- Keeps coffee splashes out of the turning gap of a robot's wrist joint.
- Depths are measured inward from the housing's mouth.
- Housing: painted cast aluminium with a bored seat of 77 mm diameter, 4.5 mm deep, ending on a shoulder of 75 mm bore.
- Turning flange inside it: hard anodised rim of 74 mm diameter from 0.5 to 2.3 mm deep, then tapering to 73.2 mm at 3.5 mm.
- A collar on the flange, 76.4 mm in diameter, fills the mouth down to 0.5 mm.
- The flange enters from outside, taper first, after the seal is in place.
- Up to 180°/s, back and forth. Drag should stay small beside the joint's 14 N m.
- Greased at assembly; air to 40 °C. 2,400 a year.

Only about 1.5 mm lies between the rim and the seat, too little for a catalogue shaft seal with a metal case. The answer is a small lip ring, compression moulded in nitrile rubber, which stands grease and splashes.

Its root is a band 1.5 mm high and just under 1 mm thick, 76.96 mm outside. It is bonded in the seat against the shoulder, so the ring can't turn with the flange. From there a thin lip runs toward the mouth and narrows to 73.6 mm, an overlap of 0.2 mm a side on the rim. That light touch keeps drag down; I expect about 0.1 N m, to be measured.

The lip points toward the splash, so water presses it onto the rim. It also faces the incoming flange, whose 73.2 mm taper passes under the 73.6 mm edge before spreading it. The ring is 3.7 mm high and ends 0.3 mm short of the collar, so only the lip rubs, on the hard anodised surface.

CAD program (FreeCAD, mm):

```python
"""Small seam seal. The housing's mouth lies at z = -51.5, and depth into the housing runs toward +z."""

import FreeCAD as App
import Part
from FreeCAD import Vector

SLIP = 0.04
WALL = 3.5
GLAND = 1.5
GLAND_Z = (1.3, 5)
WIPE = 0.2

BARREL_D = 80  # barrel
OUT = 52  # to the next link's face


def turned(outline):
    """Solid turned about z from its corners (diameter, z)."""
    points = [Vector(d / 2, 0, z) for d, z in outline]
    face = Part.Face(Part.makePolygon(points + points[:1]))
    return Part.makeSolid(face.revolve(Vector(0, 0, 0), Vector(0, 0, 1), 360))


bore = BARREL_D - 2 * WALL
rim = bore + 1  # output flange
d = rim + 2 * GLAND - SLIP
low, high = (z - OUT for z in GLAND_Z)

result = turned([(d, high - GLAND), (d, high), (rim + 1, high), (rim + 1, high - GLAND), (rim - 2 * WIPE, low + 0.3), (rim - 0.1, low), (rim + 1.4, low)])
Part.show(result)
```
